A scissor lift swings about two fixed pivots at its front, one in each base rail. This part holds the pivot's bush in the rail.

The rail is a steel channel lying on its side, open toward the lift. Take the inner face of its web as the datum. The channel is 43.9 mm high inside, and the pivot axis runs 21.5 above its lower inner face. The web has a 24 mm hole there, through which a 20 mm pin is pushed from outside. The swinging frame's end face stands 24 mm from the datum and needs 0.5 mm of play.

The bush is a flanged composite type, 20 x 23 x 16.5, with a flange 30 across and 1.5 thick. It should sit close to the frame. Each pivot carries up to 1.1 kN and swings through 39°. Soil dust gets in. Make 80 a year.

The length follows from the stack: 24 less 1.5 of bush flange and 0.5 of play leaves 22 between web and bush. So the boss is a plain turned ring, 22 long, in S235, which welds readily to the rail.

Its outside is 36 mm. That backs the bush's 30 mm flange out to its rim and leaves a 6.5 mm wall round the 23 mm bore. It also stays 3.5 clear of the channel's lower face and 4.4 clear of the upper one. Those gaps are too narrow for a torch to reach the web, 22 deep, so the boss is welded to the web at its front and back, where the channel runs on freely.

The bore is a straight H7 seat, reamed after welding because the heat would pull a finished one out of round. The bush goes in from the frame's side; behind it the 23 mm bore simply clears the pin. The bush has a radius of about 1 mm under its flange. On a half-millimetre chamfer the flange would stop 0.5 short of the boss and take up all the play, so the bore's chamfer at the frame's end is 1.7 mm. It also leads the bush in, and leaves the flange a seat 1.8 wide, from 26.4 to 30 mm across. The boss is welded with this end toward the frame; its other three rims have half-millimetre chamfers. The bore backs 15 - 1.7 = 13.3 mm of the bush, so the pressure is 1,100 / (20 x 13.3) = 4.1 MPa, which is light.

CAD program (CadQuery, mm):

```python
"""Base boss."""

import cadquery as cq

LEAD = 0.5  # chamfer of the other three rims
MOUTH = 1.7  # chamfer of the bore at the frame's end, z = 0; clears the radius under the bush's flange
T_TUB = 3.04
BUSH_D = 23
RAIL = (25, 50, T_TUB)
BASE_BOSS_D = 36
BASE_BOSS_L = RAIL[0] - RAIL[2]
d = BASE_BOSS_D
length = BASE_BOSS_L

piece = (
    cq.Workplane("XY")
    .circle(d / 2)
    .circle(BUSH_D / 2)  # H7, for the bush
    .extrude(length)
)
piece = piece.faces(">Z").edges().chamfer(LEAD)
piece = piece.faces("<Z").edges(cq.selectors.RadiusNthSelector(-1)).chamfer(LEAD)
piece = piece.faces("<Z").edges(cq.selectors.RadiusNthSelector(0)).chamfer(MOUTH)

result = piece
```
